- Connects a probe arm's block to the slide that carries it. The arm must come off and go back on in the same line.
- Datum: the slide's vertical front face, on the arm's axis. The block's end face lies against it.
- Slide: a round pocket, 14 mm wide and 1 mm deep, with an M4 thread 10 mm deep at its centre.
- Block: 30 mm square aluminium with a 14 mm bore, 10 mm deep. Three M4 set screws enter it 4.5 mm from the face, from above and from both sides.
- Load: vacuum pulls the block away from the slide with 45 N, for as long as the pump runs. The arm weighs 3 N.
- Clean, dry laboratory air; this joint is outside the vacuum.
- Quantity: 240 a year.

A steady 45 N pull should not hang on friction alone. So I shape the spigot such that the set screws catch behind a shoulder. Its middle is a neck of 12 mm, where the three screws land. Outward of it a 45° cone rises to the full diameter. If the block starts to move off, the screw tips meet that cone.

Two lands of 13.97 mm do the aligning, one at each end, with 0.03 mm of play in the 14 mm bores. The rear land also enters the slide's pocket by 1 mm, so slide and block share one centre. Both lands are turned in one holding and therefore run true to each other.

One M4 cap screw through the middle holds the spigot to the slide. Its head is sunk in a 7.5 mm counterbore and ends below the front face. The spigot reaches 9 mm into the 10 mm bore, so it never bottoms. I choose 303 because it turns cleanly and at low cost.

The model, in CadQuery:

```python
"""Block spigot. The set screws stand behind its collar and take the pull of the vacuum.

Drawn upright: z = 0 is the slide's front face, and z runs along the arm's level axis into the block.
"""

import cadquery as cq

CLEAR = {2: 2.4, 2.5: 2.9, 3: 3.4, 4: 4.5, 6: 6.6}
COUNTERBORE = {2: 4.2, 2.5: 4.8, 3: 5.8, 4: 7.5}
SPIGOT_D, SPIGOT_NECK, SPIGOT_L, SPIGOT_SCREW_X, SPIGOT_PILOT, SPIGOT_SEAT = 14, 12, 9, 4.5, 1, 3.5

outside, neck = SPIGOT_D / 2 - 0.015, SPIGOT_NECK / 2
spigot = (
    cq.Workplane("XZ")
    .polyline([
        (0, -SPIGOT_PILOT),
        (outside, -SPIGOT_PILOT),
        (outside, SPIGOT_SCREW_X - 2.7),
        (neck, SPIGOT_SCREW_X - 2.7),
        (neck, SPIGOT_SCREW_X + 1.6),
        (outside, SPIGOT_SCREW_X + 2.6),
        (outside, SPIGOT_L - 0.5),
        (outside - 0.5, SPIGOT_L),
        (0, SPIGOT_L),
    ])
    .close()
    .revolve(360, (0, 0), (0, 1))
    .faces(">Z")
    .workplane(origin=(0, 0, SPIGOT_L))
    .cboreHole(CLEAR[4], COUNTERBORE[4], SPIGOT_L - SPIGOT_SEAT)
)

result = spigot
```
